A lamp's sliding lid needs something to push it by. The lid gets hot, so the user pushes with a metal pin.

- Datum: the lid's top face, on the knob's axis.
- Lid: 1 mm brass sheet with a 2.1 mm hole, countersunk at 90 degrees to 3.3 mm underneath. Nothing may stand proud below, where the lid slides.
- The lid runs under a deck whose top is 1.5 mm above the datum. The knob stands in the deck's window, 14.5 mm wide. With the lid shut, the window's front edge is 3.2 mm ahead of the axis. The lid moves 20 mm back, and the rear edge is 27.3 mm behind.
- Push: about 1 N. The joint must not loosen with heat.
- Style: brass apparatus of about 1820.
- 300 a year.

The joint has to be flush below and proof against heat, so the knob is riveted. Its 2 mm shank passes through the lid, and the head is formed into the 3.3 mm countersink. Brass C260 is chosen because it heads cold without cracking, which free-cutting brass may not.

It is turned from 5.5 mm square bar. A piece of the bar is left as a square foot, 1.1 mm high, that spreads the push over the thin lid. With the lid shut the foot stays 0.45 mm clear of the window's front edge.

Above the foot a coved neck, 2.6 mm at its thinnest, carries a 4.5 mm ball. The top is 6.1 mm above the lid and so 4.6 mm above the deck, where a pin finds it easily. The ball suits the period and has no sharp edge.

The part in CadQuery (millimetres):

```python
"""Knob. As riveted if tail is 0, otherwise with a plain shank of length tail, before riveting."""

from math import sqrt
import cadquery as cq

LID_T = 1
KNOB_FOOT_W = 5.5
KNOB_FOOT_H = 1.1
BALL_D = 4.5
BALL_NECK = 2.6
BALL_COVE = 0.6
RIVET_D = 2
RIVET_HEAD = 3.3
FINIAL_R = BALL_NECK / 2 + BALL_COVE
FINIAL_Z = BALL_COVE + sqrt((BALL_D / 2 + BALL_COVE) ** 2 - FINIAL_R**2)
FINIAL_H = FINIAL_Z + BALL_D / 2
FINIAL_BLEND = cq.Vector(0, FINIAL_Z) + cq.Vector(FINIAL_R, BALL_COVE - FINIAL_Z).normalized() * (BALL_D / 2)


def barrel(d, z0, z1):
    """A cylinder on the z axis."""
    return cq.Workplane("XY", origin=(0, 0, z0)).circle(d / 2).extrude(z1 - z0)


def finial(z):
    """A ball on a coved neck, standing at height z."""
    return (
        cq.Workplane("XZ", origin=(0, 0, z))
        .moveTo(0, FINIAL_H)
        .lineTo(0, 0)
        .lineTo(FINIAL_R, 0)
        .threePointArc((BALL_NECK / 2, BALL_COVE), FINIAL_BLEND)
        .threePointArc((BALL_D / 2, FINIAL_Z), (0, FINIAL_H))
        .close()
        .revolve(360, (0, 0, 0), (0, 1, 0))
    )


tail = 0

knob = (
    cq.Workplane("XY")
    .box(KNOB_FOOT_W, KNOB_FOOT_W, KNOB_FOOT_H, centered=(True, True, False))
    .union(finial(KNOB_FOOT_H))
    .union(barrel(RIVET_D, -(tail or LID_T), 0))
)
if not tail:
    head = cq.Solid.makeCone(
        RIVET_HEAD / 2, RIVET_D / 2, (RIVET_HEAD - RIVET_D) / 2, pnt=cq.Vector(0, 0, -LID_T)
    )
    knob = knob.union(cq.Workplane(obj=head))

result = knob
```
